The driven end of a 1.1 m brush roller needs a shaft. The roller's core is a 25 mm square aluminium tube with a 2 mm wall, reamed to 22 mm for a depth of 36. A 5 mm spring pin crosses it 20 mm from its end. From that end outward, a flanged bearing with a 12 mm bore and a set screw spans 5 to 21 mm, an end plate with a 14 mm hole 22 to 30 mm, and a toothed pulley with a 12 mm bore and a 4 mm keyway 31 to 59 mm. Leave a little end play between roller and bearing. Torque is 2.4 N m, 3.7 at peak, at 500 rpm. The belt pulls with up to 194 N at 49 mm. Wash water runs over it all day. We build 200 rollers a year.

Constant wash water and a rotating bending load point to stainless, and 303 turns and mills easily at 200 a year.

Inside the core a 21.96 mm plug runs 34 mm deep, so it goes in by hand and holds the roller straight. A cross hole for the 5 mm pin takes the torque: 3.7 N m across 22 mm is 168 N at each wall.

A 24 mm collar, 3 thick, stops on the core's end. It is wider than the bore and ends 2 mm short of the bearing, which is the end play.

The journal is 11.98 mm and ends at 58 mm, just inside the pulley. The belt acts 32.5 mm beyond the middle of the bearing's race, so 194 N gives 6.3 N m and 37 MPa there, in the full round section. The 4 mm keyway begins at 33 mm, where the bending is only half as much.

The model, in CadQuery:

```python
"""Drive stub."""

import math
import cadquery as cq

SLIP = 0.02  # off a journal that is pushed in by hand
BEAM_L = 1140
ROLLER_L = 1100
SEGMENTS = 10
SEGMENT_L = ROLLER_L / SEGMENTS
CORE_L = 1096
CORE_BORE = 22
STUB_IN, STUB_OUT, STUB_D, JOURNAL_D = 34, 3, 24, 12  # each collar stands 2 off its bearing unit, whose set screw is tightened last
SEGMENT_X = [(k + 0.5) * SEGMENT_L - ROLLER_L / 2 for k in range(SEGMENTS)]
SEGMENT_PIN = 33
CORE_PINS = [x + math.copysign(SEGMENT_PIN, x) for x in SEGMENT_X]
CORE_PIN_X = CORE_PINS[-1]  # the outermost pins also hold the stubs
END_T = 8
END_X = BEAM_L / 2 + END_T
PULLEY_X = END_X + 1
DRIVE_STUB_L = PULLEY_X + 27 - CORE_L / 2
PULLEY_KEY = (4, 20, 15)  # DIN 6885: width, length, middle from the shaft's end


def keyway(r, z, width, length, depth):
    """A round-ended keyway along a shaft, on its +x side, with its floor r from the axis."""
    return (
        cq.Workplane(cq.Plane(origin=(r, 0, z), xDir=(0, 0, 1), normal=(1, 0, 0)))
        .slot2D(length, width)
        .extrude(depth)
    )


BREAK = 0.5  # lead-in chamfer


def stepped(start, *steps, lead=BREAK):
    """The outline of cylinders (diameter, up to), with a lead-in at both ends."""
    points, z = [], start
    for d, end in steps:
        points += [(d / 2, z), (d / 2, end)]
        z = end
    (r0, z0), (r1, z1) = points[0], points[-1]
    return [(r0 - lead, z0), (r0, z0 + lead), *points[1:-1], (r1, z1 - lead), (r1 - lead, z1)]


def roller_stub(length):
    outside = stepped(-STUB_IN, (CORE_BORE - 2 * SLIP, 0), (STUB_D, STUB_OUT), (JOURNAL_D - SLIP, length))
    pin_hole = (
        cq.Workplane("XZ")
        .center(0, CORE_PIN_X - CORE_L / 2)
        .circle(2.5)
        .extrude(STUB_D, both=True)
    )
    return (
        cq.Workplane("XZ")
        .polyline(outside + [(0, length), (0, -STUB_IN)])
        .close()
        .revolve(360, (0, 0, 0), (0, 1, 0))
        .cut(pin_hole)
    )


stub = roller_stub(DRIVE_STUB_L).cut(
    keyway(JOURNAL_D / 2 - 2.5, DRIVE_STUB_L - PULLEY_KEY[2], *PULLEY_KEY[:2], depth=6)
)

result = stub
```
